- Covers the lamp at a robot's front left corner and gives it the look of an eye.
- Datum: a flat seat on the nose cover; x toward the flank, y up, z outward. The robot's vertical turning axis is at x = 0, z = -434.
- Four light holes, 16 mm wide, at x = 8, 28, 48 and 68, y = 0. Screw heads 5.7 mm wide at x = -10 and 86 must be hidden too.
- Along the seat, the slot's floor is at y = -21 near x = -20 and rises to -19 near x = 97. The shell's edge above is at y = 27 near x = 0 and at 23 near x = 58, and curves down beyond.
- The bumper below reaches 499 mm from the turning axis; the lens must stay inside that.
- Knocks from boxes, wiping, indoor light.
- 1,000 a year.

The lens must pass light and survive knocks, so it is polycarbonate, moulded as a hollow cap with 2 mm walls. The grade is violet and diffusing, because a clear one would show the screws. Its back is open and its sides have 1.5 degrees of draft, so it leaves a plain two-part tool.

The outline is an eye, 42 mm tall at the inner end and about 116 mm long. Its upper edge sweeps down beside the shell's edge, at least 1 mm clear of it, and the lower edge rises to meet it in a tip rounded to 7 mm. That covers all four lights and both screws.

The face curves about the robot's turning axis at 485 mm, so it follows the body round the corner and stays 14 mm inside the bumper. It is also crowned from top to bottom with a 55 mm radius, and its edges are rounded to 5 mm. The flat rim is bonded to the seat.

The part in CadQuery (millimetres):

```python
"""Front left lamp lens."""

import math
import cadquery as cq

LAMP_SEAT = 434
LENS_FOOT, LENS_HEAD, LENS_REACH = -15, -22, 485  # its inner end below and above, along the lamp's seat; its face's radius about the body's middle
LENS_TIP, LENS_KNEE, LENS_LOW, LENS_HIGH, LENS_SAG, LENS_RISE = 110, 58, -17, 26, 4, 10
LENS_TIP_R, LENS_SWEEP_R, LENS_CORNER_R, LENS_CROWN_R, LENS_EDGE_R = 7, 130, 14, 55, 5
LENS_WALL, LENS_DRAFT, LENS_BACK = 2, 1.5, 22


def tan(degrees):
    return math.tan(math.radians(degrees))


def eye_outline():
    radii = {(LENS_FOOT, LENS_LOW): LENS_CORNER_R, (LENS_KNEE, LENS_LOW): 2 * LENS_SWEEP_R, (LENS_TIP, LENS_LOW + LENS_RISE): LENS_TIP_R,
             (LENS_KNEE, LENS_HIGH - LENS_SAG): LENS_SWEEP_R, (LENS_HEAD, LENS_HIGH): LENS_CORNER_R}
    eye = cq.Face.makeFromWires(cq.Wire.makePolygon([cq.Vector(x, y, 0) for x, y in radii], close=True))
    for (x, y), radius in radii.items():
        corner = cq.Vector(x, y, 0)
        nearest = min(eye.Vertices(), key=lambda v: (v.Center() - corner).Length)
        eye = eye.fillet2D(radius, [nearest])
    return eye.outerWire()


def lens_body(inset):
    """A drafted eye under a crowned face that curves round the body's corner."""
    eye = (
        cq.Workplane("XY")
        .add(eye_outline())
        .toPending()
        .offset2D(LENS_BACK * tan(LENS_DRAFT) - inset)
        .extrude(LENS_BACK + LENS_REACH - LAMP_SEAT + 2, taper=LENS_DRAFT)
        .translate((0, 0, -LENS_BACK))
    )
    x, y, r = LENS_REACH - LENS_CROWN_R, (LENS_LOW + LENS_HIGH) / 2, LENS_CROWN_R - inset
    crown = (
        cq.Workplane("XY", origin=(0, 0, -LAMP_SEAT))
        .moveTo(x - 2 * LENS_CROWN_R, y - r)
        .lineTo(x, y - r)
        .threePointArc((x + r, y), (x, y + r))
        .lineTo(x - 2 * LENS_CROWN_R, y + r)
        .close()
        .revolve(360, (0, 0, 0), (0, 1, 0))
    )
    return eye.intersect(crown).faces("%TORUS").edges().fillet(LENS_EDGE_R - inset)


def lens_seat():
    """What lies behind the lens: the flat seat at z = 0."""
    return cq.Workplane("XY").rect(400, 400).extrude(-2 * LENS_BACK)


result = lens_body(0).cut(lens_body(LENS_WALL)).cut(lens_seat())
```
